A motor's encoder lead gets tugged, and its wires must not feel it. This small part grips the jacket inside the cable gland. Distances start at the outer face of the gland's rubber ring.

- Lead: 6.4 mm jacket, soft plastic.
- Rubber ring: 9 mm outside. It has to be pressed evenly, since it keeps water out.
- Gland nut: bore 9.25 mm, which from 0.8 to 3.4 narrows as a cone to 7.7. Screwing it on is the only movement that the fitter makes.
- A harder pull on the lead should tighten the grip.
- The part is threaded on the lead before the nut is closed.
- 50,000 a year.

The nut's cone can do two jobs at once if the part has a solid base and loose fingers. The base is a ring 9.05 mm across, which presses on the rubber. From it rise four fingers, parted by 1 mm slits, and the cone closes them on the jacket. A pull outward draws the fingers deeper into the cone, so they grip harder.

PA6 is tough enough to let the fingers spread over the lead and close again. I mould them in their closed position, with their outsides on the cone's own taper, so that they bear along its length when tight. The bore is 6.6 mm, 0.2 over the jacket. Near the fingers' ends a tooth stands in to 5.9, which bites 0.25 deep on each side: a firm hold without cutting to the wires. The whole is 3.4 mm long and ends with the cone.

The part in build123d (millimetres):

```python
"""Encoder clamp."""

from build123d import *

SIGNAL = dict(base=(20, 16), base_t=5, screws=(16, 10), dome=(11.6, 13.4), height=13.4, axis=7.4, barrel=1.5, lead=6.4,
              row=0, insert=(8, 9), nose=(7.4, 6.8), well=4.6, gasket_w=2, bore=6.8, core=0.8, gather=0.45,
              pin=0.6, reach=3.4, shank=1, tail=(1, 3), sleeve=(1.2, 7), crimp=(1, 3), recess=0.8,
              contacts=[(-2.2, -1.9), (-2.2, 1.9), (-1.1, 0), (0, -1.9), (1.1, 0), (2.2, 1.9), (2.2, -1.9)])
GLAND_D = 10
GLAND_PITCH = 0.75
NUT_CONE_D = 7.7
NUT_CONE_L = 2.6
CLAMP_BASE, CLAMP_FINGERS, CLAMP_SLIT, CLAMP_BITE = 0.8, 4, 1, 0.25


def half_section(*points):
    """Half the section of a round piece, through points (diameter, z)."""
    with BuildSketch(Plane.XZ) as sketch:
        Polygon(*[(d / 2, z) for d, z in points], align=None)
    return sketch.sketch


UP = (Align.CENTER, Align.CENTER, Align.MIN)
CLAMP_L = CLAMP_BASE + NUT_CONE_L
outlet = SIGNAL

core, bore, teeth = GLAND_D - GLAND_PITCH, outlet["lead"] + 0.2, outlet["lead"] - 2 * CLAMP_BITE
start = CLAMP_BASE + 0.2 * NUT_CONE_L / (core - NUT_CONE_D)
with BuildPart() as clamp:
    # Moulded as it lies closed
    revolve(half_section((bore, 0), (core - 0.2, 0), (core - 0.2, start), (NUT_CONE_D, CLAMP_L), (teeth + 0.6, CLAMP_L), (teeth, CLAMP_L - 0.6),
                         (teeth, CLAMP_L - 0.9), (bore, CLAMP_L - 1.1)))
    with Locations((0, 0, start + 0.1)):
        with PolarLocations(core / 2, CLAMP_FINGERS, 45):
            Box(core - 1, CLAMP_SLIT, CLAMP_L, align=UP, mode=Mode.SUBTRACT)

result = clamp.part
```
